This part carries a cutting insert in 30 mm holes under coolant and hot chips; from its shoulder plane and axis, a 16 H7 slide bore takes the 32 mm behind the shoulder, where set screws bear 10 to 25 mm back at 14.8 mm across, on the side the insert's top faces. The triangular insert (inscribed circle 6.35 mm, 2.38 thick, 11° flanks, 0.4 nose radius, 2.8 hole) has its top in the axis plane, its tip 115 mm ahead and 15 mm right (seen from behind), and its front edge at 92° to the axis, tip leading, and an M2.5 × 6 screw (60° cone), flush with its top, must draw it home. The tip takes 150 N tangentially, 60 N axially and 40 N radially and may move 0.06 mm, the part must clear the hole by 0.5 mm, and 3,000 are needed yearly at up to 0.4 kg.

Stiffness within a 30 mm hole sets the form. A 21 mm neck bends 0.038 mm at 150 N, where 16 mm would bend 0.11 mm, and it leaves 4.5 mm round it for chips. The head grows to 28 mm to put steel under the screw, and still clears the hole by 1 mm.

I turn it from 42CrMo4 bar, mill the flat, scoop and pocket, harden it to 42–48 HRC, then grind the neck, shank, shoulder and pocket. The relief at the shoulder gives the wheel room.

Two walls leaning 11° locate the insert. The tapped hole sits 0.15 mm toward their corner, so the screw's cone pulls the insert against them. A 2.8 mm slot, sunk 0.2 mm below the seat, frees the idle corner and lets the grinding pin run out.

The front face has only 8° of relief, which keeps 0.9 mm of wall beside the full thread. The core hole runs right through to clear chips and scale.

CAD program (CadQuery, mm):

```python
"""Body."""

from math import radians, tan
import cadquery as cq

REACH, BORE_D = 115, 30  # shoulder to tip, and the smallest bore
SHANK_D, SHANK_L, SHANK_CHAMFER = 16, 32, 1  # for the 16 H7 bore in a fine boring head's slide
FLAT_X, FLAT_L, FLAT_DEPTH = -17.5, 15.5, 1.2  # for the head's set screws, with 45 degree ramps
CENTRE_D, CENTRE_ANGLE, PILOT_D, PILOT_DEPTH = 3.35, 60, 1.6, 3.4  # centre hole DIN 332 A 1.6
UNDERCUT_L, UNDERCUT_DEPTH, UNDERCUT_R, UNDERCUT_LEAD = 2, 0.5, 0.5, 30  # grinding relief at the shoulder
NECK_D, NECK_L, NECK_CHAMFER = 21, 98, 0.5
HEAD_D, FLARE_L = 28, 12
SCOOP_X, SCOOP_Y, SCOOP_R = 103.5, -5, 20  # foot of the 45 degree chip scoop
STEP_Y = -3.5  # the top face's rear edge has the same radius, and cuts a step into the scoop
FACET_X, FACET_ANGLE = 95, 20  # clears the head opposite the tip
FRONT_SLANT, FRONT_RELIEF = 5, 8  # the front face falls back from the tip, but only this little, to keep a wall round the thread
WALL_TOP, WALL_H = 0.3, 1.7  # the pocket's walls bear between these depths, clear of the insert's spare edges and its lower edge
LIP_ANGLE = 30  # chamfer above the walls
RELIEF_W, RELIEF_BACK = 2.8, 6.2  # slot for the insert's idle corner
RELIEF_FRONT, RELIEF_SINK = 3.5, 0.2  # its floor lies below the seat, so that the insert rests on ground steel only
MOUTH_D = 3  # countersink of the M2.5 hole
THREAD_DEPTH, TAP_LEAD = 4.2, 1.35  # full thread to 0.6 past the tight screw's end, then three pitches of run-out; the core hole goes right through
SCREW_OFFSET = 0.15  # toward the walls, so that the screw's cone draws the insert home
INSERT_IC, INSERT_T, INSERT_NOSE, INSERT_FLANK = 6.35, 2.38, 0.4, 11
ENTERING_ANGLE = 92
SCREW_D = 2.5
SCREW_PITCH = 0.45
SCREW_CONE = 60
LEAD = ENTERING_ANGLE - 90
LEAN = tan(radians(INSERT_FLANK))
NOSE = cq.Vector(REACH - INSERT_NOSE, INSERT_NOSE - BORE_D / 2, 0)  # centre of the cutting corner's radius
SEAT = cq.Location(NOSE, cq.Vector(0, 0, 1), LEAD - 60) * cq.Location(
    (2 * INSERT_NOSE - INSERT_IC, 0, 0), (0, 0, 1), 60)
SCREW_AT = SEAT * cq.Location((-SCREW_OFFSET, 0, 0))
FRONT = cq.Location((REACH, NOSE.y, 0), (0, 0, 1), FRONT_SLANT) * cq.Location(
    (0, 0, 0), (0, 1, 0), 90 + FRONT_RELIEF)
FACET = cq.Location((FACET_X, HEAD_D / 2, 0), (0, 0, 1), -FACET_ANGLE) * cq.Location(
    (0, 0, 0), (1, 0, 0), -90)

shank, neck, head = SHANK_D / 2, NECK_D / 2, HEAD_D / 2
root = shank - UNDERCUT_DEPTH

# Shank, neck and flared head
body = (
    cq.Workplane("XY")
    .moveTo(-SHANK_L, 0)
    .lineTo(REACH + 1, 0)
    .lineTo(REACH + 1, head)
    .lineTo(NECK_L + FLARE_L, head)
    .lineTo(NECK_L, neck)
    .lineTo(NECK_CHAMFER, neck)
    .lineTo(0, neck - NECK_CHAMFER)
    .lineTo(0, root + UNDERCUT_R)
    .tangentArcPoint((-UNDERCUT_R, -UNDERCUT_R), relative=True)
    .lineTo(UNDERCUT_DEPTH / tan(radians(UNDERCUT_LEAD)) - UNDERCUT_L, root)
    .lineTo(-UNDERCUT_L, shank)
    .lineTo(SHANK_CHAMFER - SHANK_L, shank)
    .lineTo(-SHANK_L, shank - SHANK_CHAMFER)
    .close()
    .revolve(360, (0, 0, 0), (1, 0, 0))
)

# Centre hole
body = body.copyWorkplane(cq.Workplane("ZY", origin=(-SHANK_L, 0, 0))).cskHole(
    PILOT_D, CENTRE_D, CENTRE_ANGLE, PILOT_DEPTH)

# Clamping flat
flat = (
    cq.Workplane("XZ", origin=(FLAT_X, 0, shank))
    .polyline([
        (-FLAT_L / 2 - FLAT_DEPTH, 0), (-FLAT_L / 2, -FLAT_DEPTH),
        (FLAT_L / 2, -FLAT_DEPTH), (FLAT_L / 2 + FLAT_DEPTH, 0)])
    .close()
    .extrude(shank, both=True)
)
body = body.cut(flat)

# Chip scoop and top face
scoop = cq.Solid.makeCone(SCOOP_R, SCOOP_R + head, head, cq.Vector(SCOOP_X + SCOOP_R, SCOOP_Y, 0))
step = cq.Workplane("XY", origin=(SCOOP_X + SCOOP_R, STEP_Y, 0)).circle(SCOOP_R).extrude(head)
body = body.cut(scoop).cut(step)

# Front face and facet
for face in (FRONT, FACET):
    body = body.cut(cq.Workplane(cq.Plane(face)).rect(4 * HEAD_D, 4 * HEAD_D).extrude(HEAD_D))

# Pocket for TPGT 1102: the insert's triangle, open to the front, with two leaning walls
lip = (0, WALL_TOP, WALL_TOP * (LEAN - tan(radians(LIP_ANGLE))), LIP_ANGLE)
wall = (WALL_TOP, WALL_H, WALL_TOP * LEAN, INSERT_FLANK)
foot = (WALL_H, INSERT_T, WALL_H * LEAN, 0)
pocket = cq.Plane(SEAT * cq.Location((INSERT_IC, 0, 0), (0, 1, 0), 180))  # faces down, corner to the rear
for top, bottom, inset, taper in (lip, wall, foot):
    body = body.cut(
        cq.Workplane(pocket)
        .workplane(offset=top)
        .polygon(3, 4 * (INSERT_IC - inset))
        .extrude(bottom - top, taper=taper)
    )
relief = (
    cq.Workplane(cq.Plane(SEAT))
    .workplane(offset=-INSERT_T - RELIEF_SINK)
    .center(-(RELIEF_FRONT + RELIEF_BACK) / 2, 0)
    .slot2D(RELIEF_BACK - RELIEF_FRONT + RELIEF_W, RELIEF_W)
    .extrude(head)
)
body = body.cut(relief)

# Tapped hole, open below for chips and scale
mouth = cq.Workplane(cq.Plane(SCREW_AT * cq.Location((0, 0, -INSERT_T))))
body = body.copyWorkplane(mouth).cskHole(SCREW_D, MOUTH_D, SCREW_CONE, THREAD_DEPTH + TAP_LEAD)
body = body.copyWorkplane(mouth).hole(SCREW_D - SCREW_PITCH, head)

result = body
```
